Where two links of a robot arm turn against each other there is an open gap of 2 mm, and dust must be kept out of the gear behind it. A soft ring will sit in the gap on the turning side, at least 0.8 mm thick when squeezed. This part lies on top of it and rubs on the fixed side.

- Fixed side: the flat end of a painted aluminium housing, a land from 143 to 150 mm in diameter.
- Turning side: a hub of 115 mm diameter passes through the middle.
- Speed: up to 120°/s, both ways, two shifts a day.
- No grease, and little drag.
- Must not stand out beyond the housing.
- 120 a year.

The part has to slide dry on aluminium for years, at 2.1 rad/s × 73 mm = 0.15 m/s and under light pressure. PTFE does that with little friction and without grease that would catch dust.

I cut a flat ring from 1 mm sheet with a knife, on a gasket maker's cutting table. A laser is ruled out, since PTFE gives off poisonous fumes when it burns. That leaves the other millimetre of the gap to the soft ring behind, which presses it against the housing and takes up unevenness. The bore is 115.6 mm, 0.3 a side over the hub, so the hub centres the ring without gripping it. The outside is 148 mm, 1 mm a side less than the housing. The ring can shift by its 0.3 mm of play, and if it were as wide as the housing, it would then stand out that far, where sleeves and hands pass. At 148 mm its edge stays 0.7 mm inside even when shifted, which leaves room for PTFE to grow as it warms, and at least 2.2 mm of the 3.5 mm land stays covered.

There is nothing to fasten, since hub and gap trap it.

The part in FreeCAD (millimetres):

```python
"""Large glide ring."""

import FreeCAD as App
import Part
from FreeCAD import Vector

spline_r = 55  # circular spline and inner bearing ring
r = 75
hub_r = spline_r + 2.5
GLIDE_RING_T = 1


def make_ring(inner, outer, height):
    return Part.makeCylinder(outer, height).cut(Part.makeCylinder(inner, height))


thickness = GLIDE_RING_T

result = make_ring(hub_r + 0.3, r - 1, thickness)  # stays inside the housing's edge, even when shifted by its play
Part.show(result)
```
